- A small conductor from a thyristor chip up to the circuit board above it. Pulses stay below 1 A.
- One shape serves two places, gate and cathode; 60,000 a year.
- Datum: the board hole's axis, at the height of the chip's contact face.
- Contact: starts 3 mm to the side of the axis. The gate is 4 mm long in that direction.
- Board: 1.6 mm thick, hole 1.2 mm. Its underside is 7.5 mm up at the gate and 6.8 mm up at the cathode.
- Just below the board it passes a plastic floor through a hole that narrows upward from 3.8 to 1 mm.
- Soldered at both ends. Chip and board move slightly against each other as they heat.

A straight pin would push on the chip whenever the parts expand, so the lead is bent wire with a crank in it. It is 0.8 mm tinned copper, 0.5 mm² in section, which is ample for pulses under 1 A and thin enough to give.

The foot reaches from 4 to 6.5 mm off the axis, so it stays within the gate; its last 1.5 mm lies flat on the contact. From there the wire climbs, runs sideways 2.8 mm above the contact face, and turns up on the axis. This sideways run is what bends when chip and board move.

The tip stands 10.4 mm above the contact face. It therefore comes through the board by 1.3 mm at the gate and 2 mm at the cathode, enough to solder both, and one shape does for all. With 0.8 mm of wire in a 1.2 mm hole, the board drops on easily.

The part in build123d (millimetres):

```python
"""Trigger lead. Cranked, so that it gives between chip and board.
Origin on the board hole's axis, at mid-wire of the foot: 0.4 above the chip's contact face."""

from build123d import *

LEAD_D, LEAD_R, LEAD_FOOT, LEAD_STEP, LEAD_RUN, LEAD_H = 0.8, 1, 2.5, 2.8, 4, 10

with BuildPart() as p:
    with BuildLine(Plane.YZ):
        FilletPolyline((-LEAD_RUN - LEAD_FOOT, 0), (-LEAD_RUN, 0), (-LEAD_RUN, LEAD_STEP), (0, LEAD_STEP), (0, LEAD_H), radius=LEAD_R)
    with BuildSketch(Plane.XZ.offset(LEAD_RUN + LEAD_FOOT)):
        Circle(LEAD_D / 2)
    sweep()

result = p.part
```
